At the tip of a light sprung arm, a roller feels whether there is still a solar module under our cleaning robot. When it drops far enough, a switch turns the robot round, so ordinary joints between modules mustn't let it sink much: no more than 9 mm into a 40 mm gap.

It turns on a fixed stainless bush, 8 in diameter and 6.6 long from the arm's face, followed by a 13 mm flange, 1.4 thick. A 7.6 mm screw head sits on the flange. There is room for a roller 65 in diameter and 12 wide.

It runs on the modules' glass and, at the joints, over their anodised frames. It must mark neither, in dust and sun, with no one to oil it. The load is only the arm's spring. We need 600 a year.

Diameter decides the sink. In a 40 mm gap a 50 mm roller drops 25 - √(25² - 20²) = 10 mm, which is too much; 58 mm drops 8.

Acetal runs dry on a stainless bush and is softer than glass and anodising, and black stands the sun better. At 600 a year I turn it from rod.

The tread is 9 wide with 1.5 mm radii, so no sharp edge meets the module. The bore is 8.1, a loose fit that tolerates dust. The hub is only 6 thick on a bush 6.6 long: the screw clamps the bush and never the roller, which keeps 0.6 of end play.

A recess, 14 in diameter and 3 deep, takes the 13 mm flange inside the roller's width. The flange holds the roller on the arm without sticking out at its side.

CAD program (build123d, mm):

```python
"""Arm roller."""

from build123d import *

FEELER_D, FEELER_W, FEELER_EDGE, FEELER_HUB, FEELER_BORE, FEELER_RECESS = 58, 9, 1.5, 6, 8.1, 14
UP = (Align.CENTER, Align.CENTER, Align.MIN)
CUT = Mode.SUBTRACT


def steps(*rows):
    """Half section of a turned piece: (diameter, from, to) along z."""
    with BuildSketch(Plane.XZ) as half:
        for d, z0, z1 in rows:
            with Locations((0, z0)):
                Rectangle(d / 2, z1 - z0, align=Align.MIN)
    return half.sketch


def rims(builder, d, *zs):
    """The circular edges of that diameter about z, at those heights."""
    return [e for e in builder.edges().filter_by(GeomType.CIRCLE)
            if abs(e.radius - d / 2) < 1e-3 and any((e.arc_center - Vector(0, 0, z)).length < 1e-3 for z in zs)]


with BuildPart() as roller:
    Cylinder(FEELER_D / 2, FEELER_W, align=UP)
    fillet(rims(roller, FEELER_D, 0, FEELER_W), FEELER_EDGE)
    revolve(steps((FEELER_BORE, 0, FEELER_W), (FEELER_RECESS, FEELER_HUB, FEELER_W)), Axis.Z, mode=CUT)

result = roller.part
```
